- Four of these hold a cast aluminium brake housing to the bracket in front of it, on a small motor.
- Datum: the joint between housing and bracket.
- The housing has 2.2 mm through-holes. The head lands 36 mm behind the joint, in an open notch that leaves 2.1 mm round the screw's axis. A cover closes the notch 3 mm above that seat.
- The bracket has M2 threads, 5 mm deep from the joint.
- Worst pull on one screw: 45 N, from shaft thrust, bearing preload and side load together.
- Driven from behind with a cross-point driver; the heads stay visible. Indoor use.
- 48,000 a year.

A grip of 36 mm plus 4 mm of thread in the bracket makes an M2 × 40. Standard M2 pan screws stop well short of that, so this one is made to order. Cold heading with a rolled thread suits 48,000 a year and wastes almost no wire. 23MnB4 heads well, and the screws are blackened because they show.

The pan head is 3.5 mm across and 1.5 mm high. It has 0.35 mm round it in the notch and stays 1.5 mm below the cover. A cross recess, 2 mm across and 0.8 mm deep, takes the driver.

Only the last 8 mm are threaded. The rest is plain shank at the rolling diameter, 1.74 mm, which passes the long 2.2 mm hole freely. At 45 N the thread's 2.07 mm² sees 22 MPa, so tightening, not service, loads the screw.

The part in CadQuery (millimetres):

```python
"""Housing screw; z = 0 is the seat under its head, z points to the rear, and the joint with the bracket is at z = -36."""

import cadquery as cq

M2 = 2
M2_PITCH = 0.4
LONG_HEAD_D = 3.5
LONG_HEAD_H = 1.5
LONG_THREAD = 8
HOUSING_SCREW_L = 40
LONG_SHANK_D, RECESS_SPAN, RECESS_W, RECESS_H = M2 - 0.65 * M2_PITCH, 2, 0.5, 0.8


def long_screw(length):
    """A long M2 screw as headed; the thread is rolled up from the shank."""
    return (
        cq.Workplane("XZ")
        .moveTo(0, -length)
        .lineTo(LONG_SHANK_D / 2 - 0.15, -length)
        .lineTo(M2 / 2, 0.3 - length)
        .lineTo(M2 / 2, LONG_THREAD - length)
        .lineTo(LONG_SHANK_D / 2, LONG_THREAD - length)
        .lineTo(LONG_SHANK_D / 2, -0.15)
        .tangentArcPoint((0.15, 0.15))
        .lineTo(LONG_HEAD_D / 2 - 0.2, 0)
        .tangentArcPoint((0.2, 0.2))
        .lineTo(LONG_HEAD_D / 2, LONG_HEAD_H - 0.7)
        .tangentArcPoint((-0.7, 0.7))
        .lineTo(0, LONG_HEAD_H)
        .close()
        .revolve(360, (0, 0), (0, 1))
    )


def cross_recess():
    floor = cq.Workplane("XY").workplane(offset=LONG_HEAD_H - RECESS_H)
    return (
        floor.rect(RECESS_SPAN, RECESS_W).extrude(RECESS_H)
        .union(floor.rect(RECESS_W, RECESS_SPAN).extrude(RECESS_H))
    )


length = HOUSING_SCREW_L

result = long_screw(length).cut(cross_recess())
```
